Behind each door of a pass box, and the service panel above it, stands an upright frame that gives both their sealing seat; 600 are needed a year. From the bay's centreline and the box's underside, it meets jambs 1.2 mm thick with bay faces at ±249, base and roof at 1.2 and 1028.8, and a chamber 470 wide with its floor at 60 and corners coved by 12; a filter 450 wide passes the lower opening, round which a 9.3 wide door gasket lands, centred at x -227.8 and 239.8, and a 420 x 204 tray passes the upper one. A lock with an 80 x 28 body sits at (115, 556) on M4 screws 98 apart and passes on 600 N when the door is pulled, with a 10 mm sensor at (40, 556) and a 20 mm grommet at (70, 616), and the frame is wiped daily with alcohol or peroxide. Behind the lock, a sheet box 200 wide, 119 high and 30 deep is welded to the frame and to the deck, a level 2 mm sheet at 657 that is itself welded to the frame.

A seat for two gaskets should be flat and free of seams, so the frame is a single laser-cut sheet of 2 mm stainless 304 without folds.

It is 508 wide. That laps 5 past the bay on each side and leaves 3.8 beyond the jamb's outer face for the weld.

The lower opening is 455 x 475, starts level with the chamber's floor and has the same 12 mm corners. It passes the 450 filter. It is 7.5 off centre, which leaves a seat 14 wide on the free side and 29 on the hinge side, where the gasket lands further in. The upper opening, 450 x 304, passes the tray.

The lock's pull puts 600 / 2 = 300 N on each screw. Two millimetres would hold under three turns of M4, so the holes are 5.4, for clinch nuts. The strip between the two openings is 129 high and would yield under 600 N by itself; the box behind the lock leads the pull into the deck.

The two large cut-outs aren't scrap: small 2 mm pieces are cut from them.

CAD program (OpenSCAD, mm):

```openscad
// End frame.

$fn = 96;

WIDTH = 690;
HEIGHT = 1030;
SKIN = 1.2;
PLATE = 2;
POST_W = 96;
BAY_W = WIDTH - 2 * POST_W;
FRAME_LAP = 5;  // end frame behind each jamb
CLINCH_D = 5.4;
CHAMBER_W = 470;
FLOOR_Z = 60;
COVE_R = 12;
OPENING_H = 475;
HINGE_LAND = 15;  // more seat on the hinge side, where the gasket is set in from the door's edge
LOCK_X = 115;
LOCK_Z = 556;
LOCK_W = 80;
LOCK_H = 28;
LOCK_SCREWS = [-49, 49];
SENSOR_X = 40;
SENSOR_D = 10;
GROMMET_AT = [70, 616];
GROMMET_D = 20;
SERVICE_W = 450;
SERVICE_H = 304;
SERVICE_Z = 816;

module rounded_rectangle(w, h, r) {
    offset(r = r)
        square([w - 2 * r, h - 2 * r], center = true);
}

// The seat of a door and of the panel above it
translate([0, 0, -PLATE])
    linear_extrude(height = PLATE)
        difference() {
            translate([0, HEIGHT / 2])
                square([BAY_W + 2 * FRAME_LAP, HEIGHT - 2 * SKIN], center = true);
            translate([HINGE_LAND / 2, FLOOR_Z + OPENING_H / 2])
                rounded_rectangle(CHAMBER_W - HINGE_LAND, OPENING_H, COVE_R);
            translate([0, SERVICE_Z])
                rounded_rectangle(SERVICE_W, SERVICE_H, COVE_R);
            translate([LOCK_X, LOCK_Z])
                rounded_rectangle(LOCK_W + 1, LOCK_H + 1, 1);
            for (x = LOCK_SCREWS)
                translate([LOCK_X + x, LOCK_Z])
                    circle(d = CLINCH_D);
            translate([SENSOR_X, LOCK_Z])
                circle(d = SENSOR_D);
            translate(GROMMET_AT)
                circle(d = GROMMET_D);
        }
```
